Job: link two pull rods to a magnet unit, so that pulling the rods lifts the magnets. The shaft lies across the carriage and moves sideways on rollers. Datum: its middle, positions in mm along it.
- Pull rods centred at −60 and +60, with 6.2 mm eyes.
- Four ball bearings, 6 × 12 × 4, with left faces at −47, −36.8, 7 and 25. The first and last roll in the frame; the other two carry the magnet unit, 105 N each.
- The frame's walls stand between the first two bearings and just inside the last, from 19 to 24.8. They stop the shaft at both ends of its stroke.
- A user may pull 250 N against that stop, shared by both rods.
- The bearings must stay in place, yet come off in service.
- Dusty, lightly greased. 300 a year.

The bearings fix the diameter at 6 mm, so strength has to come from the steel. The worst case is the pull against the stop: 125 N at a rod, 35 mm outside the right wall. That is 4,400 N mm at the wall, and still about 4,000 at the clip groove just inside it. On a 5 mm core that is 4,000/12.3 = 325 MPa. Mild steel would bend; 42CrMo4 has plenty in hand.

It is a plain turned bar, 132 mm long, so it can be slid in from one side through rods, bearings and frame. Five grooves, 0.75 mm wide, take standard 5 mm clips. One lies outside each frame bearing, one beside the left magnet bearing, and one on each side of the right one. The frame's wall separates the left pair, so no clip is needed there. Chamfered ends lead the shaft through the eyes.

The part in FreeCAD (millimetres):

```python
"""Lever shaft."""

import FreeCAD as App
import Part
from FreeCAD import Vector

BEARINGS = {6200: (10, 30, 9), 6002: (15, 32, 9), 688: (8, 16, 5), 608: (8, 22, 7), 6901: (12, 24, 6), "MR126": (6, 12, 4)}
LEAD_IN = 0.5
SLIP = 0.02


def both(size, centre=0):
    return centre - size, centre + size


FRAME_X = 38
FRAME_WALL = 10
DRIVE_X = -4
YOKE_X = 20.5
CHEEK_T = 3
LEVER_D, _, CAM_ROLLER_W = BEARINGS["MR126"]
ROLLER_GAP = 0.2
CHEEK_XS = both(YOKE_X + CHEEK_T / 2, DRIVE_X)
ROLLER_XS = (-FRAME_X, FRAME_WALL - FRAME_X + ROLLER_GAP, CHEEK_XS[1] - CAM_ROLLER_W / 2, FRAME_X - CAM_ROLLER_W)
CLIP_D = 5
CLIP_GROOVE = 0.75
CLIP_GAP = 0.1
CLIP_XS = sorted([ROLLER_XS[k] - CLIP_GAP - CLIP_GROOVE for k in (0, 2)] + [ROLLER_XS[k] + CAM_ROLLER_W + CLIP_GAP for k in (1, 2, 3)])
LEVER_X = 66
HANDLE_X = 9


def groove(z):
    ring = Part.makeCylinder(LEVER_D, CLIP_GROOVE, Vector(0, 0, z))
    core = Part.makeCylinder(CLIP_D / 2, CLIP_GROOVE, Vector(0, 0, z))
    return ring.cut(core)


d = LEVER_D - SLIP
shaft = Part.makeCylinder(d / 2, 2 * LEVER_X, Vector(0, 0, -LEVER_X))
shaft = shaft.makeChamfer(LEAD_IN, [e for e in shaft.Edges if isinstance(e.Curve, Part.Circle)])
for x in CLIP_XS:
    shaft = shaft.cut(groove(x - HANDLE_X))

result = shaft
Part.show(result)
```
